The elbow of a painting robot holds four motors. Datum: the elbow axis, in the forearm's plane; sizes in mm.

- Reducer to the lower arm: seat 112 to the closed side; 126 pilot, 40 deep, twelve M6 on 138. Peak 1,125 N m.
- Its motor: seat 57 inward of that; 95 pilot, four M8 on 115, 180 long.
- Forearm: axis 85 up, joint face 196 ahead. Its collar clamps a drive plate, 198 x 112 x 12, against the housing with four M8.
- Behind the plate stand three drives, 60 square and up to 204 long: one on the forearm's axis, one 66 toward the open side, one 65 toward the closed side and 14 higher. They slide in from the front.
- Stop block: four M8, two 8 mm dowels, 105 from the axis, at 115° from the rear.
- Conduit M32 x 1.5, 144 ahead, 56 up; air outlet M20 x 1.5, far from it; pressure switch G1/4.
- Inside, an M5 earth screw and an M6 pillar for the cables; from below, a grease nipple M10 x 1 into the reducer's pilot bore.
- Airtight; overspray outside. Screws go in with threadlocker, which also seals through threads.
- 100 yearly.

Space is the problem: three long drives cross over a reducer and its motor. I use a sand-cast A356 box round one core, open on the side for a cover, with 9 mm walls.

The drive nearest the closed side has to pass between the reducer's boss and the top wall. Cast surfaces can't promise that gap, so a channel 64 mm wide is milled there, which leaves 2 mm on each side of the 60 mm drive. It also leaves only 3.7 mm of the boss beside the reducer's bore; the reducer's load goes through its flange, not through this wall. A stepped window in the front wall lets all three slide in.

The front wall is 26 mm thick. The drive plate sinks 12 mm into it, and at least 14 mm stays behind for the M8 threads. The front face is milled 0.1 mm short, so the collar clamps the plate and not the housing's rim.

The reducer's twelve M6 screws need 1,125 / 0.069 / (12 x 0.15) = 9 kN each, which class 12.9 gives. The air outlet is threaded into the rear wall, opposite the conduit, so the air has to cross the room. Both lie near the closed side, so this doesn't prove that the space under the cover is swept too: a purging test must show that no vapour stays there before the robot paints.

The model, in CadQuery:

```python
"""Elbow housing: x to the rear, y up, z toward the open side. UP and DOWN below run along z."""

import math
import cadquery as cq

POINT = 140  # of carbide drills


class Holes:
    """A set of like holes: their mouths, the way they run, and how they are finished (tapped or reamed)."""

    def __init__(self, spots, way, d, depth, kind="tapped", through=False, counterbore=()):
        self.spots = spots
        self.way = way
        self.d = d
        self.depth = depth
        self.kind = kind
        self.through = through
        self.counterbore = counterbore


def polar(radius, angle):
    return radius * math.cos(math.radians(angle)), radius * math.sin(math.radians(angle))


def circle_of(pcd, count, z, first=0):
    return [(*polar(pcd / 2, first + 360 * k / count), z) for k in range(count)]


def rectangle(x0, x1, y0, y1, r):
    return [(x0, y0, r), (x1, y0, r), (x1, y1, r), (x0, y1, r)]


def radial(angle, radius, across, z):
    (x, y), (u, v) = polar(radius, angle), polar(across, angle + 90)
    return x + u, y + v, z


UP, DOWN = (0, 0, 1), (0, 0, -1)
COARSE = {4: 0.7, 6: 1.0, 8: 1.25}  # ISO 261 pitches
DRAFT = 1.5  # on sand castings
STOCK = 3  # on cast faces that are machined
LEAD = 0.5  # lead-in chamfer
CLAMP_GAP = 0.1  # a shaft or housing ends this short of the ring or plate that its screws clamp
PURGE_PORT = 20  # M20 x 1.5
G_QUARTER = 13.16  # ISO 228 G1/4
GLAND = 32  # M32 x 1.5
GLAND_PAD = 50
FOREARM_UP = 85  # the forearm's axis above the elbow's

MOTOR_PILOT, MOTOR_PCD = 95, 115
WRIST_MOTOR_FRAME = 60
SHOULDER_REDUCER_FACE = 32
REDUCER_FLANGE, REDUCER_PCD, REDUCER_PILOT, REDUCER_SUNK, REDUCER_FACE = 150, 138, 126, 40, 23
CASE_BOLTS = 12
RIM_THICK = 8
REDUCER2_SEAT = -103
ARM_NEAR = REDUCER2_SEAT - SHOULDER_REDUCER_FACE
STOP3_ANGLE = 115
ELBOW_FRONT = -196
ELBOW_RIM = [(ELBOW_FRONT, 17, 8), (100, -151, 82), (67, 143, 42), (ELBOW_FRONT, 150, 8)]
ELBOW_FACE, ELBOW_FAR, ELBOW_WALL, ELBOW_LIP, ELBOW_DRAFT, FRONT_WALL = 108, -109, 9, 2, 1.1, 26
REDUCER3_SEAT = ARM_NEAR + REDUCER_FACE
MOTOR3_SEAT, BOSS3_D, BOSS3_FLAT, MOTOR3_PAD = -55, 148, 67, 133
RECESS3_FLOOR = REDUCER3_SEAT + REDUCER_SUNK + 2
ELBOW_COVER_SPOTS = [(-168, 143), (-84.5, 140.5), (29, 137.5), (68.5, 69.5), (67, -36), (-20.5, -73), (-82, -40.5), (-170, 9.5), (-189.5, 84)]
ELBOW_COVER_THREADS = Holes([(x, y, ELBOW_FACE) for x, y in ELBOW_COVER_SPOTS], DOWN, 4, 8.5)
CASE3_THREADS = Holes(circle_of(REDUCER_PCD, CASE_BOLTS, REDUCER3_SEAT, 15), UP, 6, 12.5)
MOTOR3_THREADS = Holes(circle_of(MOTOR_PCD, 4, RECESS3_FLOOR, 45), UP, 8, MOTOR3_SEAT - RECESS3_FLOOR, through=True)
GLAND3_THREAD = Holes([(-144, 56, ELBOW_FAR - 3)], UP, GLAND, 12, through=True)
REAR_WALL = math.degrees(math.atan2(ELBOW_RIM[1][0] - ELBOW_RIM[2][0], ELBOW_RIM[2][1] - ELBOW_RIM[1][1]))  # the way that it faces
OUTLET3_THREAD = Holes([(70.8, 60, -75)], (*polar(-math.cos(math.radians(ELBOW_DRAFT)), REAR_WALL), math.sin(math.radians(ELBOW_DRAFT))), PURGE_PORT, ELBOW_WALL, through=True)  # in the rear wall, farthest from the air's way in
SWITCH_THREAD = Holes([(-140, 115, ELBOW_FAR)], UP, G_QUARTER, ELBOW_WALL + 1, through=True, counterbore=(27, 2))
ELBOW_EARTH = Holes([(-96, 4, ELBOW_FAR + ELBOW_WALL)], DOWN, 5, ELBOW_WALL, through=True)
ELBOW_SPACER_THREAD = Holes([(-124, 12, ELBOW_FAR + ELBOW_WALL)], DOWN, 6, ELBOW_WALL, through=True)
GREASE3 = Holes([radial(-82, 76.8, 0, -78)], (*polar(-1, -82), 0), 10, 76.8 - REDUCER_PILOT / 2, through=True)  # for the nipple under the elbow
STOP3 = rectangle(85, 125, -48, 48, 6)
STOP3_SEAT = -115
PAD3_THREADS = Holes([radial(STOP3_ANGLE, x, y, STOP3_SEAT) for x in (95, 115) for y in (-38, 38)], UP, 8, ELBOW_FAR + ELBOW_WALL - STOP3_SEAT, through=True)
PAD3_DOWELS = Holes([radial(STOP3_ANGLE, x, 0, STOP3_SEAT) for x in (95, 115)], UP, 8, 11, "reamed")
WRIST_MODULE = 2
WRIST_TEETH = 44
WRIST_PINION_TEETH = 22
WRIST_CENTRES = WRIST_MODULE * (WRIST_TEETH + WRIST_PINION_TEETH) / 2
ROLL_DRIVE = polar(WRIST_CENTRES, 168)  # the roll drive stands clear of the elbow's reducer
MOTOR_PLATE = rectangle(-99, 99, -56, 56, 12)
MOTOR_PLATE_THICK = 12
DRIVE_WINDOW = [(-32, -32, 9), (98, -32, 9), (98, 32, 9), (-33, 32, 0), (-33, 45.5, 9), (-96.5, 45.5, 9), (-96.5, -18, 9), (-32, -18, 0)]
DRIVE_WINDOW_DEPTH = FRONT_WALL + 9
MOTOR_ROOM, CHANNEL_ENDS, CHANNEL_CORNER = 2, (-150, 28), 27  # the roll motor slides into a milled channel between the reducer's boss and the top wall, with this room at each side
CHANNEL_Y, CHANNEL_HALF = FOREARM_UP + ROLL_DRIVE[1], WRIST_MOTOR_FRAME / 2 + MOTOR_ROOM
CHANNEL, CHANNEL_FLOOR = rectangle(*CHANNEL_ENDS, CHANNEL_Y - CHANNEL_HALF, CHANNEL_Y + CHANNEL_HALF, CHANNEL_CORNER), ROLL_DRIVE[0] - CHANNEL_HALF
COLLAR_SPOTS = [(-28, 48), (38, 45), (-38, -45), (38, -45)]
FRONT_THREADS = Holes([(ELBOW_FRONT + MOTOR_PLATE_THICK, FOREARM_UP + y, x) for x, y in COLLAR_SPOTS], (1, 0, 0), 8, 23)


def outline(corners, plane="XY", z=0):
    """Lines and arcs round a polygon whose corners (x, y, radius) are rounded."""
    bends = []
    for before, (x, y, r), after in zip(corners[-1:] + corners[:-1], corners, corners[1:] + corners[:1]):
        p = cq.Vector(x, y)
        u, v = (cq.Vector(*before[:2]) - p).normalized(), (cq.Vector(*after[:2]) - p).normalized()
        half = u.getAngle(v) / 2
        middle = p + (u + v).normalized() * (r / math.sin(half) - r) if r else None
        bends.append((p + u * (r / math.tan(half)), middle, p + v * (r / math.tan(half))))
    start = bends[-1][2]
    wire = cq.Workplane(plane).workplane(offset=z).moveTo(start.x, start.y)
    for a, m, b in bends:
        wire = wire.lineTo(a.x, a.y)
        if m is not None:
            wire = wire.threePointArc((m.x, m.y), (b.x, b.y))
    return wire.close()


def inset(corners, by):
    """The rounded polygon (counter-clockwise) moved inward; by is one distance, or one for the side after each corner."""
    by = by if isinstance(by, list) else [by] * len(corners)
    sides = [(cq.Vector(*b[:2]) - cq.Vector(*a[:2])).normalized() for a, b in zip(corners, corners[1:] + corners[:1])]
    moved = []
    for k, (x, y, r) in enumerate(corners):
        u, v = sides[k - 1], sides[k]
        turn = u.cross(v).z
        shift = (v * by[k - 1] - u * by[k]) * (1 / turn)
        moved.append((x + shift.x, y + shift.y, max(r - math.copysign(1, turn) * min(by[k - 1], by[k]), min(r, 2))))
    return moved


def lean(height, draft=DRAFT):
    return abs(height) * math.tan(math.radians(draft))


def tub(corners, z0, z1, edge, draft=DRAFT):
    """A drafted block from an outline at z0 down to z1, where its rim is rounded by edge."""
    near = outline(corners, z=z0).val()
    far = outline(inset(corners, lean(z1 - z0, draft)), z=z1).val()
    return cq.Workplane(obj=cq.Solid.makeLoft([near, far], True)).faces("<Z").edges().fillet(edge)


def prism(corners, z0, z1, plane="XY"):
    return outline(corners, plane, z0).extrude(z1 - z0)


def turned(profile, at=(0, 0)):
    """A turned shape from its (diameter, z) points, or (diameter, z, radius) where a corner is rounded."""
    corners = [(p[0] / 2, p[1], p[2] if len(p) > 2 else 0) for p in profile]
    return outline(corners, "XZ").revolve(360, (0, 0), (0, 1)).translate((*at[:2], 0))


def rod(d, z0, z1, at=(0, 0)):
    return cq.Workplane("XY", origin=(*at[:2], min(z0, z1))).circle(d / 2).extrude(abs(z1 - z0))


def boss(d, z0, z1, at=(0, 0), edge=2):
    """A drafted round boss, d across at its root z0."""
    return turned([(0, z0), (d, z0), (d - 2 * lean(z1 - z0), z1, edge), (0, z1)], at)


def seat(d, z0, z1):
    """A bore with a lead-in at its mouth z0, open for the stock before it."""
    return turned([(0, z0 - 2 * STOCK), (d + 2 * LEAD, z0 - 2 * STOCK), (d + 2 * LEAD, z0), (d, z0 + LEAD), (d, z1), (0, z1)])


def beyond(origin, way, size=3000):
    """All that lies past a face."""
    return cq.Workplane(cq.Plane(origin, normal=way)).rect(size, size).extrude(size)


def drills(h):
    """The room that a set of holes takes; threads stand at their major diameter."""
    mouth = [(h.counterbore[0], -1), (h.counterbore[0], h.counterbore[1]), (h.d, h.counterbore[1])] if h.counterbore else [(h.d, -1)]
    slope = math.tan(math.radians(POINT / 2))
    if h.through:
        end = [(h.d, h.depth + 1), (0, h.depth + 1)]
    elif h.kind == "tapped":
        pitch = COARSE[h.d]
        core = round(h.d - pitch + 0.01, 1)
        drilled = h.depth + 2 * pitch
        end = [(h.d, h.depth), (core, h.depth), (core, drilled), (0, drilled + core / 2 / slope)]
    else:
        end = [(h.d, h.depth), (0, h.depth + h.d / 2 / slope)]
    tool = turned([(0, -1), *mouth, *end]).val()
    return cq.Compound.makeCompound([tool.moved(cq.Plane(p, normal=h.way).location) for p in h.spots])


ELBOW_NOSE = cq.Plane((ELBOW_FRONT, FOREARM_UP, 0), (0, 0, 1), (-1, 0, 0))  # the collar's seat, seen in the elbow


def elbow_skin():
    top = ELBOW_FACE + STOCK
    front = 0.1 - 2 * STOCK
    gland = GLAND3_THREAD.spots[0]
    skin = (
        tub(inset(ELBOW_RIM, [ELBOW_LIP] * 3 + [front]), top, ELBOW_FAR, edge=1, draft=ELBOW_DRAFT)
        .union(tub(inset(ELBOW_RIM, [0, 0, 0, front + 1]), top, ELBOW_FACE - RIM_THICK, edge=1))
        .union(boss(REDUCER_FLANGE - 1, ELBOW_FAR + 2, REDUCER3_SEAT - STOCK, edge=1))
        .union(boss(GLAND_PAD, ELBOW_FAR + 2, gland[2] - STOCK, gland))
    )
    # the roots of the two round bosses
    skin = skin.edges().filter(lambda e: e.IsClosed() and abs(e.Center().z - ELBOW_FAR) < 1e-3).fillet(2.5)
    # the stop's pad and its root
    pad = tub(inset(STOP3, -1), ELBOW_FAR + 2, STOP3_SEAT - STOCK, edge=1).rotate((0, 0, 0), (0, 0, 1), STOP3_ANGLE)
    skin = (
        skin.union(pad)
        .edges(cq.selectors.BoxSelector((-98, 50, ELBOW_FAR - 0.1), (10, 136, ELBOW_FAR + 0.1), boundingbox=True))
        .fillet(2.5)
    )
    return skin.cut(boss(REDUCER_PILOT - 2 * STOCK, REDUCER3_SEAT - STOCK, RECESS3_FLOOR - STOCK, edge=4))


def elbow_room():
    floor = ELBOW_FAR + ELBOW_WALL
    rim = inset([(x, y, max(r, 18)) for x, y, r in ELBOW_RIM], [ELBOW_LIP + ELBOW_WALL] * 3 + [FRONT_WALL])
    flat = beyond((0, BOSS3_FLAT, MOTOR3_SEAT), (0, 1, lean(1, ELBOW_DRAFT)))
    return (
        tub(rim, ELBOW_FACE + STOCK, floor, edge=3, draft=ELBOW_DRAFT)
        .cut(boss(BOSS3_D, floor - 2, MOTOR3_SEAT - 3, edge=3).cut(flat))
        .cut(boss(MOTOR3_PAD, MOTOR3_SEAT - 5, MOTOR3_SEAT + STOCK))
        .union(boss(MOTOR_PILOT - 2 * STOCK, MOTOR3_SEAT + STOCK + 1, RECESS3_FLOOR - STOCK - 1, edge=0))
    )


elbow = (
    elbow_skin()
    .cut(elbow_room())
    .cut(beyond((0, 0, ELBOW_FACE), UP))
    .cut(beyond((ELBOW_FRONT + CLAMP_GAP, FOREARM_UP, 0), (-1, 0, 0)))
    .cut(beyond((0, 0, STOP3_SEAT), DOWN))
    .cut(rod(REDUCER_FLANGE + 4, REDUCER3_SEAT, STOP3_SEAT - 1))
    .cut(rod(GLAND_PAD + 2, REDUCER3_SEAT, STOP3_SEAT - 1, GLAND3_THREAD.spots[0]))
    .cut(rod(MOTOR3_PAD + 1, MOTOR3_SEAT, MOTOR3_SEAT + 2 * STOCK))
    .cut(seat(REDUCER_PILOT, REDUCER3_SEAT, RECESS3_FLOOR))
    .cut(rod(MOTOR_PILOT, RECESS3_FLOOR - 1, MOTOR3_SEAT + 1))
    .cut(prism(MOTOR_PLATE, 1, -MOTOR_PLATE_THICK, ELBOW_NOSE))
    .cut(prism(DRIVE_WINDOW, 1, -DRIVE_WINDOW_DEPTH, ELBOW_NOSE))
    .cut(prism(CHANNEL, CHANNEL_FLOOR, ELBOW_FACE))
)
for holes in (ELBOW_COVER_THREADS, CASE3_THREADS, MOTOR3_THREADS, GLAND3_THREAD, OUTLET3_THREAD, SWITCH_THREAD, ELBOW_EARTH, ELBOW_SPACER_THREAD, FRONT_THREADS, PAD3_THREADS, PAD3_DOWELS, GREASE3):
    elbow = elbow.cut(drills(holes))

result = elbow
```
